Design the rear housing half of a hand coffee grinder, standing on its wall board.

Datum: shaft axis at the joint with the cover; z to the room, x down.
- Board: z -51, M5 threads at y ±44.
- Cover: M5 screws at y ±30, entering 7.5 mm.
- Ring: 37.96 mm across, from z -13 up; 5.7 mm lugs centred on radius 19, ±83° from down. Beans enter it from above, in front of z -7.6; grounds leave behind it.
- Shaft: 7.94 mm, end at z -19.5, travel +1/-1.5. An M5 x 16 wing screw pushes it through a 5 mm ball, which stands 1 mm out of the shaft's end; boss at z -36.5. A spring 9 mm wide and 7 mm long, between the boss and this part, keeps the setting.
- Cone on the shaft: back at z -14, hollow 17 mm wide, 7 deep.
- Bean neck with seal: 44 mm socket along x, -35 to -26.5, half in the cover.
- Cup holder: face at x 27, M4 x 8 screws at y ±16, z -13.

A jam puts 150 N on the crank knob, 90 mm off axis, z 94.5. Yearly: 20,000.

One part has to combine a bearing, threads, a bean passage and legs, so I cast it in grey iron in sand, with cores for the passages. Iron also lets the shaft run without a bush. The joint, ring seat, bore and threads are machined afterwards.

The ring sits in a 38 mm seat, 13 mm deep, with 6 mm notches for its lugs. Behind it a central hub carries the shaft in an 8 mm bore, with 0.06 mm of play. The same hub has 8 mm of M5 thread for the wing screw, so screw and shaft share one axis.

Beans slide from the socket to the ring on a shelf at 35° to the horizontal. Grounds fall from the chamber behind the ring through an 18 mm wide chute.

Two legs, 6 x 15 mm at the foot, leave room for fingers at the wing screw. In a jam they see about 80 MPa. The feet are 18 mm wide and 6.5 mm thick, with countersunk holes.

The part in CadQuery (millimetres):

```python
"""Body."""

import math
import cadquery as cq

BOARD_T = 18
JOINT_Z = 69
DRAFT = 2
RIM_R = 23.5
EAR_Y = 30
COLLAR_X, COLLAR_R = -35, 27
NECK_END, SOCKET_R, THROAT_R = -26.5, 22, 17
TROUGH_R = 13
POT_DEEP, CHAMBER_R, CHAMBER_DEEP = 29, 17.5, 25
SEAT_D = 38
SEAT_DEEP = 13
NOTCH_D = 6
HUB_D, HUB_TOP, HUB_END, SOCKET_END = 14, -9.5, -29.5, -21.5
OUTLET_X = 27
OUTLET_L = 22
OUTLET_W = 42
CHUTE_W = 18
CHUTE_DEEP = 20
LEG_W, LEG_T, LEG_TOP_Y, LEG_LOW_Y, LEG_H = 15, 6, 36, 38, JOINT_Z - BOARD_T
FOOT_Y, FOOT_END, FOOT_W, FOOT_T = 44, 51.5, 18, 6.5
EAR_DRILL = 12
OUTLET_DRILL = 11
SCREW_HOLE = 5.5
STOCK, PRINT = 1.5, 10  # on cast faces that are machined; length of the cores' prints
CONE_R, FLANK = 15, 25  # radius of both burrs at the exit; half angle of their flanks
RING_TIP = 12.5
LUG_ANGLE = 83
BORE_D = 8
HOLDER_SCREW_Y = 16
HOLDER_SCREW_Z = -13
HOLDER_HOLE = 6.2
COVER_SCREW, FOOT_SCREW = (5, 16, 9.2), (5, 20, 9.2)  # DIN 963
HOLDER_SCREW = (4, 8, 7.5)  # DIN 963
SIDES = (-1, 1)


def polar(r, degrees):
    return r * math.cos(math.radians(degrees)), r * math.sin(math.radians(degrees))


def rounded(*corners):
    """A face through corners (x, y) or (x, y, rounding)."""
    points = [c[:2] for c in corners]
    shape = cq.Sketch().polygon([*points, points[0]])
    for x, y, r in (c for c in corners if len(c) > 2):
        shape = shape.vertices(cq.NearestToPointSelector((x, y, 0))).fillet(r).reset()
    return shape


def turn(section, axis=(0, 1, 0)):
    """Revolves a section drawn in (radius, z), or in (x, radius) about X."""
    return cq.Workplane("XZ").placeSketch(section).revolve(360, (0, 0, 0), axis)


def half_collar(side):
    return (
        cq.Workplane("XY")
        .spline(
            [(COLLAR_X + 0.3, COLLAR_R), (NECK_END, SOCKET_R + 3.6), (-17, 21), (-6, 18.5)],
            tangents=[(1, -0.05), (1, -0.1)],
        )
        .lineTo(-6, 0)
        .lineTo(COLLAR_X, 0)
        .lineTo(COLLAR_X, SOCKET_R)
        .close()
        .revolve(180, (0, 0, 0), (side, 0, 0))
        .edges(cq.selectors.RadiusNthSelector(-1))
        .fillet(1.5)
    )


def neck_room():
    """The socket for the hopper's neck and its seal, with a lead-in, and the throat below it"""
    mouth = SOCKET_R + 0.8
    throat = (
        cq.Workplane("YZ", origin=(NECK_END - 1, 0, 0))
        .ellipse(THROAT_R, THROAT_R + 0.1)
        .workplane(offset=-NECK_END)
        .ellipse(TROUGH_R - STOCK - 0.5, THROAT_R + 0.1)
        .loft()
    )
    socket = turn(
        rounded(
            (COLLAR_X - PRINT - 3, 0),
            (NECK_END + 1, 0),
            (NECK_END, SOCKET_R, 1.5),
            (COLLAR_X + 1.5, SOCKET_R),
            (COLLAR_X - 0.2, mouth),
            (COLLAR_X - PRINT, mouth),
        ),
        (1, 0, 0),
    )
    return throat.union(socket)


def legs():
    inner = LEG_LOW_Y - LEG_T
    side_view = rounded(
        (15, 0),
        (15, -14),
        (LEG_TOP_Y - LEG_T, -17, 9),
        (inner, -LEG_H),
        (LEG_LOW_Y, -LEG_H),
        (LEG_TOP_Y, 0),
    )
    front_view = (
        cq.Workplane("XY", origin=(0, 0, -LEG_H))
        .rect(LEG_W, 2 * FOOT_END)
        .extrude(LEG_H, taper=-1)
    )
    leg = (
        cq.Workplane("YZ", origin=(-LEG_W, 0, 0))
        .placeSketch(side_view)
        .extrude(2 * LEG_W)
        .intersect(front_view)
        .edges()
        .filter(lambda e: e.Length() > LEG_H)
        .fillet(3)
    )
    foot = (
        cq.Workplane("XY", origin=(0, (FOOT_END + inner + 1) / 2, -LEG_H))
        .placeSketch(cq.Sketch().rect(FOOT_W, FOOT_END - inner - 1).vertices().fillet(4).reset())
        .extrude(FOOT_T, taper=DRAFT)
        .faces(">Z")
        .edges()
        .fillet(1.5)
    )
    return leg.union(foot).mirror("XZ", union=True)


def body_outside():
    pot = turn(
        rounded(
            (0, 0),
            (0, HUB_END),
            (HUB_D / 2, HUB_END),
            (HUB_D / 2 + 0.5, -POT_DEEP),
            (RIM_R - 1.2, -POT_DEEP, 4),
            (RIM_R, 0),
        )
    )
    outlet = (
        cq.Workplane("YX", origin=(OUTLET_X + 1.5 * STOCK - OUTLET_L / 2, 0, 0))
        .rect(OUTLET_W, OUTLET_L)
        .extrude(CHAMBER_DEEP + 2, taper=DRAFT)
        .faces("<Z")
        .edges("|X")
        .fillet(5)
    )
    return pot.union(half_collar(-1)).union(legs()).union(outlet)


def body_rooms():
    """The body's core: neck socket, feed slope, the room for the grounds and the chute"""
    sill = flank_z(RING_TIP) - SEAT_DEEP
    slope = (
        cq.Workplane("XZ", origin=(0, THROAT_R, 0))
        .polyline([
            (0, sill),
            (-SEAT_D / 2 - 0.5, sill),
            (NECK_END + 0.3, -THROAT_R - 0.2),
            (0, -THROAT_R - 0.2),
        ])
        .close()
        .extrude(2 * THROAT_R)
    )
    chamber = turn(
        rounded(
            (0, STOCK),
            (0, HUB_TOP + STOCK),
            (HUB_D / 2, HUB_TOP + STOCK),
            (HUB_D / 2 + 0.4, -CHAMBER_DEEP, 2),
            (CHAMBER_R - 0.6, -CHAMBER_DEEP, 3),
            (CHAMBER_R + 0.2, STOCK),
        )
    )
    sections = []
    for x, lean, deep in ((11, 0, CHAMBER_DEEP - 0.5), (OUTLET_X + PRINT, 0.1, CHUTE_DEEP)):
        plane = cq.Plane(origin=(x, 0, 0), xDir=(0, 1, 0), normal=(1, 0, -lean))
        section = rounded(
            *[(-s * CHUTE_W / 2, 2 * STOCK) for s in SIDES],
            *[(s * (CHUTE_W / 2 - 0.7), -deep, 3) for s in SIDES],
        )
        sections.append(section.moved(plane.location))
    chute = cq.Workplane("XY").placeSketch(*sections).loft()
    return neck_room().cut(slope).union(chamber).union(chute)


def flank_z(r):
    """How far above its wide end a burr's flank has this radius."""
    return (CONE_R - r) / math.tan(math.radians(FLANK))


body = body_outside().cut(body_rooms())

# the outlet's face
body = body.cut(
    cq.Workplane("YZ", origin=(OUTLET_X, 0, 0))
    .rect(2 * OUTLET_W, 4 * CHAMBER_DEEP)
    .extrude(OUTLET_L)
)

# the seat with its notches, and the top of the hub
body = body.cut(
    cq.Workplane("XY").circle(SEAT_D / 2).circle(HUB_D / 2 + 2).extrude(-SEAT_DEEP)
)
for s in SIDES:
    body = body.cut(
        cq.Workplane("XY")
        .center(*polar(SEAT_D / 2 - 2, s * LUG_ANGLE))
        .slot2D(2 * 2 + NOTCH_D, NOTCH_D, s * LUG_ANGLE)
        .extrude(-SEAT_DEEP)
    )
body = body.cut(cq.Workplane("XY").circle(HUB_D / 2 + 2).extrude(HUB_TOP))

body = (
    body.copyWorkplane(cq.Workplane("XY"))
    .pushPoints([(0, 0)])
    .hole(BORE_D, -SOCKET_END)
    .pushPoints([(0, 0)])
    .hole(5, -HUB_END)  # M5 for the adjuster
    .pushPoints([(0, s * EAR_Y) for s in SIDES])
    .hole(COVER_SCREW[0], EAR_DRILL)
)
body = (
    body.copyWorkplane(cq.Workplane("XY", origin=(0, 0, FOOT_T - LEG_H)))
    .pushPoints([(0, s * FOOT_Y) for s in SIDES])
    .cskHole(SCREW_HOLE, FOOT_SCREW[2] + 0.4, 90, FOOT_T)
)
body = (
    body.copyWorkplane(cq.Workplane("YZ", origin=(OUTLET_X, 0, 0)))
    .pushPoints([(s * HOLDER_SCREW_Y, HOLDER_SCREW_Z) for s in SIDES])
    .cskHole(HOLDER_SCREW[0], HOLDER_HOLE, 90, OUTLET_DRILL)
)

result = body
```
